Design the base of a 9 kg wafer lift, 200 a year; (x, y) run in mm from the middle of its front edge, inside a cover 152.8 wide whose back is at y 152.4. Below are two legs at x ±69.85 (M5 at y 50 and 112, M6 at 28 and 134, 7.96 locating studs at 90) and a vacuum flange at (0, 90) that pulls away with 385 N: pilot 88.96, M4 on a 102 circle at 15, 90, 105, 195 and 285 degrees, and gland screws with 7 mm heads, worked from above, at 60, 150, 240 and 330. Above stand an upright plate (M5 at ±46.5, 4 mm dowels at ±62, y 5), columns with M5 from below at (46, 28), (-10, 31) and (-30, 143), and a housing with M4 at (-34.3, 30.3) and (-57.7, 53.7); the studs park in M5 at (±43, 141), and the cover takes M3 at y 39 and 123 and x ±55.

Everything else is placed from this part, so the fits matter more than the outline. I mill it from 12.7 mm 6061-T6 plate and cut the flange bore, guide hole and guide slot in one set-up. It is anodised, with fits, threads and the flange's seat masked.

The bore is 89 H7 and centres the flange. One stud gets a round 8 H7 hole, the other a slot with 0.6 mm of travel across the plate, so spacing errors cannot jam them. Both bear on only 5 mm of depth; above that the holes open to 9.2, so a slight tilt does not bind. The upright plate's dowels get a hole and a slot too.

Flange holes are 5.5 mm for M4, so the flange can turn a little before it is tightened. The gland screws' heads sit in 8 mm holes. Column screws are sunk 5.2 mm into the underside, which leaves 7.5 mm under their heads. The cover's M3 threads run into the edges at mid-thickness.

The model, in FreeCAD:

```python
"""End plate. A hole and a slot locate it on the guide studs, by lands too short to jam; the bore between them centres the chamber flange."""

import math
import FreeCAD as App
import Part
from FreeCAD import Vector

PITCH = {2.5: 0.45, 3: 0.5, 4: 0.7, 5: 0.8, 6: 1}
TAP_DRILL = {2.5: 2.05, 3: 2.5, 4: 3.3, 5: 4.2, 6: 5}
CLEAR = {2: 2.4, 2.5: 2.7, 3: 3.4, 4: 4.5, 5: 5.5, 6: 6.6}
COUNTERBORE = {5: (9.2, 5.2)}  # diameter, depth
DECK_M4 = (4, 7.5)
LONG_M3 = (3, 8)
DOWEL_TRAVEL = 1
DOWEL_SLIP = (4.02, 8)
EDGE_BREAK = 0.4
LEAD_IN = 0.6
CORNER_R = 3
WIDTH = 152.4
DEPTH = 152.4
LEG_T = 12.7
LEG_H = 38.1
LEG_SETBACK = 16
LEG_L, LEG_SCREW_SPAN, MOUNT_HOLE_SPAN, MOUNT_HOLE_D = 130, 62, 106, 7
LEG_X, LEG_Y = (WIDTH - LEG_T) / 2, LEG_SETBACK + LEG_L / 2
END_T = 12.7
DECK_Z = LEG_H + END_T
FOOT_SCREW_X = 46.5
FOOT_DOWEL_X = 62
LIFT_Y = 90  # the lift's axis
WELL_HOLE, FLANGE_HOLE, GLAND_KEY_HOLE = 89, 5.5, 8  # the bore centres the flange; wide holes let it turn to suit the bellows
GUIDE_D = 8
GUIDE_LAND = 5
GUIDE_TRAVEL = 0.6
GUIDE_RELIEF_D = 9.2
STUD_THREAD = (5, 9)
STUD_PARK_X, STUD_PARK_Y = 43, 141
MAIN_T = 10
RIB_X = 46
RIB_FOOT_Y = 28
REAR_POST = (-30, 143)
STOP_X = -10
STOP_Y = 31
SCREW_X = -46
SCREW_Y = 42
TAIL_SCREW_SPAN = 33
TAIL_ANGLE = -45
FLANGE_CIRCLE = 102
FLANGE_ANGLE, GLAND_ANGLE, BOND_ANGLE = 15, 60, 90
COVER_SIDE_Y, COVER_BACK_X = (39, 123), (-55, 55)  # screws into the end plate
UP = Vector(0, 0, 1)
DOWN = Vector(0, 0, -1)
RIGHT = Vector(1, 0, 0)
LEFT = Vector(-1, 0, 0)
BACK = Vector(0, 1, 0)


def ring_of(circle, count, z=0, start=0, about=(0, 0)):
    """Points on a bolt circle."""
    turns = [math.radians(start + 360 * k / count) for k in range(count)]
    return [Vector(about[0] + circle / 2 * math.cos(t), about[1] + circle / 2 * math.sin(t), z) for t in turns]


def shifted(spots, way, by=1):
    return [Vector(spot) + Vector(way) * by for spot in spots]


def local(spots, origin):
    """Points of the product, as seen from a piece's origin."""
    return shifted(spots, origin, -1)


def drill(piece, spots, way, d, depth):
    return piece.cut([Part.makeCylinder(d / 2, depth, spot, way) for spot in spots])


def tap(piece, spots, way, d, depth):
    """Blind threads, drilled three pitches deeper."""
    piece = drill(piece, spots, way, d, depth)
    return drill(piece, spots, way, TAP_DRILL[d], depth + 3 * PITCH[d])


def counterbore(piece, spots, way, d, depth):
    piece = drill(piece, spots, way, CLEAR[d], depth)
    return drill(piece, spots, way, *COUNTERBORE[d])


def bore(piece, spot, way, d, depth, through=False):
    """A seat with a lead-in at its mouth, and at its far end if it goes through."""
    piece = drill(piece, [spot], way, d, depth)
    mouths = [(spot, way)]
    if through:
        mouths.append((spot + way * depth, -way))
    return piece.cut([Part.makeCone(d / 2 + LEAD_IN, d / 2, LEAD_IN, at, inward) for at, inward in mouths])


def dowel_slot(spot, way, along, depth, width=DOWEL_SLIP[0], travel=DOWEL_TRAVEL):
    """A dowel's seat that leaves it free one way."""
    side = way.cross(along) * (width / 2)
    tip = along * (width / 2)
    near, far = spot - along * (travel / 2), spot + along * (travel / 2)
    outline = Part.Wire([
        Part.LineSegment(near + side, far + side).toShape(),
        Part.Arc(far + side, far + tip, far - side).toShape(),
        Part.LineSegment(far - side, near - side).toShape(),
        Part.Arc(near - side, near - tip, near + side).toShape(),
    ])
    return Part.Face(outline).extrude(way * depth)


def break_edges(piece, axis):
    """Chamfers the outlines of the first and the last face along the axis."""
    places = [e.CenterOfMass.dot(axis) for e in piece.Edges]
    first, last = min(places), max(places)
    edges = [e for e, place in zip(piece.Edges, places) if min(place - first, last - place) < 0.01]
    return piece.makeChamfer(EDGE_BREAK, edges)


LIFT = (0, LIFT_Y)
SCREW = (SCREW_X, SCREW_Y)
END_AT = Vector(0, 0, LEG_H)
FLANGE_PATTERN, GLAND_PATTERN = ring_of(FLANGE_CIRCLE, 4, 0, FLANGE_ANGLE), ring_of(FLANGE_CIRCLE, 4, 0, GLAND_ANGLE)
BOND_PATTERN = ring_of(FLANGE_CIRCLE, 1, 0, BOND_ANGLE)
LEG_SCREWS = [(a * LEG_X, LEG_Y + b * LEG_SCREW_SPAN / 2, LEG_H) for a in (-1, 1) for b in (-1, 1)]
MOUNT_HOLES = [(a * LEG_X, LEG_Y + b * MOUNT_HOLE_SPAN / 2, LEG_H) for a in (-1, 1) for b in (-1, 1)]
GUIDE_HOLES = [(a * LEG_X, LIFT_Y, DECK_Z) for a in (-1, 1)]
STUD_PARKS = [(a * STUD_PARK_X, STUD_PARK_Y, DECK_Z) for a in (-1, 1)]
FOOT_SCREWS = [(a * FOOT_SCREW_X, MAIN_T / 2, DECK_Z) for a in (-1, 1)]
FOOT_DOWELS = [(a * FOOT_DOWEL_X, MAIN_T / 2, DECK_Z) for a in (-1, 1)]
RIB_FOOT_SCREW = [(RIB_X, RIB_FOOT_Y, DECK_Z)]
TAIL_SCREWS = ring_of(TAIL_SCREW_SPAN, 2, DECK_Z, TAIL_ANGLE, SCREW)
POST_SCREWS = [(STOP_X, STOP_Y, DECK_Z), (*REAR_POST, DECK_Z)]
FLANGE_SCREWS, BOND_SCREW = shifted(FLANGE_PATTERN, (*LIFT, DECK_Z)), shifted(BOND_PATTERN, (*LIFT, DECK_Z))
GLAND_SCREWS = shifted(GLAND_PATTERN, (*LIFT, LEG_H))
COVER_LOWER_SCREWS = [(LEFT, [(-WIDTH / 2, y, LEG_H + END_T / 2) for y in COVER_SIDE_Y]),
                      (RIGHT, [(WIDTH / 2, y, LEG_H + END_T / 2) for y in COVER_SIDE_Y]),
                      (BACK, [(x, DEPTH, LEG_H + END_T / 2) for x in COVER_BACK_X])]
END_SLOT = (local(FOOT_DOWELS, END_AT)[1], DOWN, RIGHT, DOWEL_SLIP[1])
GUIDE_SLOT = (local(GUIDE_HOLES, END_AT)[1], DOWN, RIGHT, END_T, GUIDE_D, GUIDE_TRAVEL)

plate = Part.makeBox(WIDTH, DEPTH, END_T, Vector(-WIDTH / 2, 0, 0))
back_corners = [e for e in plate.Edges
                if e.CenterOfMass.y > DEPTH - 0.01 and abs(e.CenterOfMass.z - END_T / 2) < 0.01]
plate = plate.makeFillet(CORNER_R, back_corners)
plate = break_edges(plate, UP)
plate = bore(plate, Vector(*LIFT, 0), UP, WELL_HOLE, END_T, through=True)  # H7
plate = drill(plate, local(FLANGE_SCREWS + BOND_SCREW, END_AT), DOWN, FLANGE_HOLE, END_T)
plate = drill(plate, local(GLAND_SCREWS, END_AT), UP, GLAND_KEY_HOLE, END_T)
plate = drill(plate, local(GUIDE_HOLES, END_AT), DOWN, GUIDE_RELIEF_D, END_T - GUIDE_LAND)
plate = drill(plate, local(GUIDE_HOLES[:1], END_AT), DOWN, GUIDE_D, END_T)  # H7
plate = plate.cut(dowel_slot(*GUIDE_SLOT))
plate = drill(plate, local(STUD_PARKS, END_AT), DOWN, STUD_THREAD[0], END_T)  # M5 through
plate = drill(plate, local(LEG_SCREWS, END_AT), UP, CLEAR[5], END_T)
plate = drill(plate, local(MOUNT_HOLES, END_AT), UP, MOUNT_HOLE_D, END_T)
plate = drill(plate, local(FOOT_SCREWS, END_AT), DOWN, CLEAR[5], END_T)
plate = counterbore(plate, local(shifted(RIB_FOOT_SCREW + POST_SCREWS, DOWN, END_T), END_AT), UP, 5, END_T)
plate = drill(plate, local(FOOT_DOWELS[:1], END_AT), DOWN, *DOWEL_SLIP)
plate = plate.cut(dowel_slot(*END_SLOT))
plate = tap(plate, local(TAIL_SCREWS, END_AT), DOWN, *DECK_M4)
for way, spots in COVER_LOWER_SCREWS:
    plate = tap(plate, local(spots, END_AT), -way, *LONG_M3)

result = plate
Part.show(result)
```
